The gearbox of our jig borer holds 10 litres of oil, and the operator checks the level by unscrewing the filler plug. The stick hangs from that plug. We need 40 a year.

Measure from the plug's underside. In its centre is a blind hole of 5 mm, 12 mm deep. Beside it opens a 4 mm vent, 5.5 mm off centre, which must stay free, as the gearbox breathes through it. The floor of the oil room is 308 mm below. The lowest gear's teeth come down to 29 mm above that floor. The room measures 396 × 460 mm, so 10 litres stand at least 55 mm deep, and more with the gears in it.

A turning shaft of 28 mm passes with its axis 30 mm from the stick's. The oil gets warm and splashes. The stick must not come loose and fall among the gears.

The stick hangs 281 mm below the plug, so its tip is 27 mm above the floor. Splashes wet the whole stick, so it is read only after the machine has stood for a few minutes: unscrew the plug, wipe the stick, screw the plug home and unscrew it again. At the full 10 litres, 28 mm or more then comes out wet. A dry tip means that less than about 396 × 460 × 27 mm = 4.9 litres are left. That warning comes too late, as the lowest gear has by then left the oil.

A plain stick doesn't show whether the gearbox is full either. So a ring is turned into it, 1 mm wide and 0.3 mm deep, 28 mm above the tip and thus 55 mm above the floor. Oil is topped up to that ring, which shows a loss 55 - 29 = 26 mm before the lowest gear leaves the oil.

It is 6 mm thick. The vent's near edge lies 3.5 mm from the centre, so 0.5 mm stays free beside the stick; an 8 mm rod would cover part of the vent. From the turning shaft it keeps 13 mm.

The upper end is turned to 5.02 mm over 8 mm and pressed into the plug. The shoulder below stops against the plug's underside, which sets the tip's height without measuring. A press fit has no thread to shake loose.

Bright C45 bar needs no other work, and its smooth surface shows the oil film clearly.

The part in build123d (millimetres):

```python
"""Dipstick. z points up; the plug's underside, from which the brief measures, is at z = -11."""

import math
from build123d import *

CUT = Mode.SUBTRACT
TIGHT = 0.02
BED = Location()


def outline(points, plane=Plane.XY):
    """A face through corners (u, v) or (u, v, radius)."""
    corners = []
    for k, point in enumerate(points):
        here, radius = Vector(point[:2]), point[2] if len(point) > 2 else 0
        a, b = ((Vector(points[j % len(points)][:2]) - here).normalized() for j in (k - 1, k + 1))
        half = math.radians(a.get_angle(b)) / 2
        corners.append([here + a * radius / math.tan(half), here + (a + b).normalized() * radius * (1 / math.sin(half) - 1), here + b * radius / math.tan(half)] if radius else [here])
    edges = []
    for k, corner in enumerate(corners):
        if (corner[0] - corners[k - 1][-1]).length > 1e-6:
            edges.append(Edge.make_line(corners[k - 1][-1], corner[0]))
        if len(corner) > 1:
            edges.append(Edge.make_three_point_arc(*corner))
    return plane * Face(Wire(edges))


def turned(points, place=BED, mode=Mode.ADD):
    """A half section (r, z) revolved about the z of place."""
    with BuildPart() as feature:
        revolve(outline(points, Plane.XZ), Axis.Z)
    add(place * feature.part, mode=mode)


def stepped(start, steps, place=BED, lead=0.8, mode=Mode.ADD, blind=0):
    """A shaft along z through steps (diameter, end), chamfered at both ends; as a cut, a stepped bore with lead-ins, blind at its start (-1) or end (1)."""
    points, z = [], start
    for diameter, end in steps:
        points += [(diameter / 2, z), (diameter / 2, end)]
        z = end
    (r0, _), (r1, _), side = points[0], points[-1], lead if mode == CUT else -lead
    first = points[:1] if blind < 0 else [(r0 + side, start), (r0, start + lead)]
    last = points[-1:] if blind > 0 else [(r1, z - lead), (r1 + side, z)]
    turned([(0, start), *first, *points[1:-1], *last, (0, z)], place, mode)


with BuildPart() as stick:
    stepped(-292, [(6, -11), (5 + TIGHT, -3)], lead=0.4)
    turned([(2.7, -264.5), (3.5, -264.5), (3.5, -263.5), (2.7, -263.5)], mode=CUT)  # ring at the full level, 28 above the tip

result = stick.part
```
